The cutter of a 20 kW rotary mower hangs from a fixed axle under a deck of only 3 mm sheet. A reinforcement is needed between the two, 300 a year.

Datum: the cutter's axis at the deck's underside. Two upright steel walls, 294 mm apart inside, run fore and aft on either side and can take the load. The axle's flange is 101.6 mm across. Four M8 x 20 screws come down through the deck into it, on a 78 mm circle at 45° to the centre line. The deck has a 44 mm hole on the axis that should end up closed. A clutch arm dips through the deck from 87 mm behind the axis.

Belt pull is about 1.7 kN. The fault case is one lost blade: 7.8 kN, turning with the cutter, 100 mm below the datum.

Thin sheet would flex and crack round the screws, so the load has to go straight to the two walls. A flat plate of 6.35 mm mild steel, laser-cut 294 mm wide, fits between them and is welded to both and to the deck.

With a blade lost, 7.8 kN x 100 mm = 780 N m rocks the axle. Half goes each way, and about 255 N m is left at the flange's edge. On 140 x 6.35 mm alone that would be 271 MPa, above this steel's yield of 235 MPa. The deck sheet welded on top shares the load; whether the two together stay straight is to be tested.

The plate runs from 75 mm ahead of the axis to 65 mm behind, 22 mm short of the clutch arm's opening. It has four 9 mm holes and none in the middle, so it closes the deck's hole. The M8 x 20 screws still reach 10 mm into the flange. The axle's seat is masked from powder.

The part in CadQuery (millimetres):

```python
"""Deck doubler."""

import cadquery as cq

T_DECK = 3.04
T_PLATE = 6.35
CLEAR = {3: 3.4, 4: 4.5, 5: 5.5, 6: 6.6, 8: 9, 10: 11, 12: 13, 16: 17}
CASE_HALF = 150
STUB_BOLTS = 78
DOUBLER_YS = (-75, 65)


def make_deck_doubler():
    """Takes the cutter's load to the two upright walls; the origin is the cutter's axis at the plate's underside, 6.35 below the deck's, and y points to the rear"""
    return (
        cq.Workplane("XY")
        .center(0, sum(DOUBLER_YS) / 2)
        .rect(2 * (CASE_HALF - T_DECK), DOUBLER_YS[1] - DOUBLER_YS[0])
        .extrude(T_PLATE)
        .edges("|Z")
        .fillet(3)
        .cut(
            cq.Workplane("XY")
            .polarArray(STUB_BOLTS / 2, 45, 360, 4)
            .circle(CLEAR[8] / 2)
            .extrude(T_PLATE)
        )
    )


result = make_deck_doubler()
```
